Design the contact that grips one pin of a 16 A C20 plug. There are six in a unit, so 18,000 a year.

Datum: the pin's centre line where it meets the circuit board, z toward the plug. The pin is 6 wide (x) and 2 thick (y), and comes through a slot in a plastic wall whose inner face is at z = 35.7. Room round it above z = 17.7 is ±5.8 by ±3.3. Below that, the contact may run sideways under a plastic ledge at z = 17.7. Two plastic tongues at x = ±4.15 reach in from the wall; they are 2.2 thick at z = 32 and end at z = 30.4, and should keep the contact in line with the slot. The board is 1.6 thick, with a plated slot of 3.6 × 1.25 at x = -8.7, y = -1.67.

Plugging and unplugging put about 17 N on each contact, and the solder shouldn't carry it.

A pair of spring jaws, folded as a U from 0.91 mm C260 brass, carries the current and grips in one piece. At 18,000 a year it is blanked, formed on a multi-slide and tinned.

The jaws are 10 wide and close to about 0.8 at the throat, so a 2 mm pin spreads them by 1.2. I estimate 9 N of grip, less about a tenth because the foot is only 8 wide beside the second leg. Even the full 9 N gives 9 × 24 / 1.10 = 196 MPa there, still well under half-hard brass's yield. Above the throat they flare, which leads the pin in and gives the tongues a place to sit.

A bar on one jaw runs sideways to the solder tail. Its top is at z = 17.8, so that the ledge presses on it once assembled, and takes the pull. A 5 mm leg stands on the board beside the slot, and a second leg, 1.9 wide, under the other jaw; together they take the push. Only the 3 mm tail passes through. At 16 A it carries 5.9 A/mm² over a very short length, so its warming has to be tested.

With the first leg alone, the push would act 6.2 mm beside it and tip the contact, which would lift the tail with 17 × 6.2 / 2.5 = 42 N. A second leg under the bar's own jaw would still leave the push 1.2 mm in front of both, and lift the tail with 17 × 1.2 / 0.45 = 45 N. So it runs straight down from the other jaw, at x = 3.1 to 5. The line between the two legs passes the pin's centre line at 3.34 × 6.2 / 10.25 - 1.67 = 0.35 mm, within half the strip's thickness, so the push falls between them. The second leg needs 6.7 mm below the start of the bend, and the U's foot with its two bends gives only 4.7, so it is sheared out of the foot and the lowest 2 mm of the bar's jaw.

With a gap of 0.1 under the ledge, the solder would carry the pull until the contact had risen that far, so the bar stands 0.1 too high instead. The ledge holds it only on the tail's side, about 6.5 mm from the pin. The pull therefore presses the first leg's outer edge on the board, with 17 × 6.5 / 4.7 = 24 N, and doesn't lift the tail. The ledge carries 17 + 24 = 41 N, which the outlet's designer has to allow for, and a trial has to show that it keeps its pressure.

The model, in FreeCAD:

```python
"""C19 contact."""

import FreeCAD as App
import Part
from FreeCAD import Vector

BOARD_T = 1.6
FACE_Z = 37.5
WALL = 1.8
GROOVE_DEPTH = 18
FLOOR_Z = FACE_Z - GROOVE_DEPTH - WALL
STRIP_T, STRIP_R, C19_W = 0.91, 0.75, 10
LEG_Y, FOOT_Z, KNEE_Z, THROAT, FLARE = 1.67, 5.5, 22.5, (0.83, FACE_Z - 8), (1.65, FACE_Z - 5.5)
BAR_Z = (7.2, FLOOR_Z + 0.1)  # the ledge presses on its top
TAIL_W = 3
TAIL_LEG = 5
C19_TAIL = -C19_W / 2 - 1.2 - TAIL_LEG / 2
FOOT_END, SHEAR_GAP, SHEAR_TOP = 3, 0.1, 8.7  # the second leg is sheared out of the U beyond the foot's end


def block(xs, ys, zs):
    """A box between three pairs of coordinates."""
    (x0, x1), (y0, y1), (z0, z1) = sorted(xs), sorted(ys), sorted(zs)
    return Part.makeBox(x1 - x0, y1 - y0, z1 - z0, Vector(x0, y0, z0))


def beside(middle, distance):
    """The corners of a line parallel to a middle line, on its left."""
    points = [Vector(0, y, z) for y, z in middle]
    along = [(b - a).normalize() for a, b in zip(points, points[1:])]
    normals = [Vector(0, -d.z, d.y) for d in along]
    corners = []
    for p, m, n in zip(points, normals[:1] + normals, normals + normals[-1:]):
        corners.append(p + (m + n) * (distance / (1 + m.dot(n))))
    return corners


def edges_at(body, corners):
    """The edges along x, centred on x = 0, that pass through the given corners."""
    return [e for e in body.Edges if any((e.CenterOfMass - p).Length < 1e-3 for p in corners)]


bar, jaw = (-LEG_Y - STRIP_T / 2, STRIP_T / 2 - LEG_Y), [(LEG_Y, FOOT_Z), (LEG_Y, KNEE_Z), THROAT, FLARE]
middle = [(-y, z) for y, z in jaw[::-1]] + jaw
inner, outer = beside(middle, STRIP_T / 2), beside(middle, -STRIP_T / 2)

# The jaw bends inwards at the feet and knees, and outwards at the throat
profile = Part.Face(Part.makePolygon(inner + outer[::-1] + inner[:1]))
jaws = profile.translated(Vector(-C19_W / 2, 0, 0)).extrude(Vector(C19_W, 0, 0))
jaws = jaws.makeFillet(STRIP_R, edges_at(jaws, inner[2:6] + [outer[1], outer[6]]))
jaws = jaws.makeFillet(STRIP_R + STRIP_T, edges_at(jaws, outer[2:6] + [inner[1], inner[6]]))

result = block((C19_TAIL - TAIL_LEG / 2, C19_W / 2), bar, BAR_Z).fuse(jaws)
# The second leg stands under the other jaw, so that the pin pushes between the legs
result = result.cut(block((FOOT_END, C19_W), (-C19_W, C19_W), (0, SHEAR_TOP)))
result = result.multiFuse([
    block((FOOT_END + SHEAR_GAP, C19_W / 2), (-bar[0], -bar[1]), (0, SHEAR_TOP)),
    block((C19_TAIL - TAIL_LEG / 2, C19_TAIL + TAIL_LEG / 2), bar, (0, BAR_Z[0])),
    block((C19_TAIL - TAIL_W / 2, C19_TAIL + TAIL_W / 2), bar, (-2 * BOARD_T, 0)),
]).removeSplitter()
Part.show(result)
```
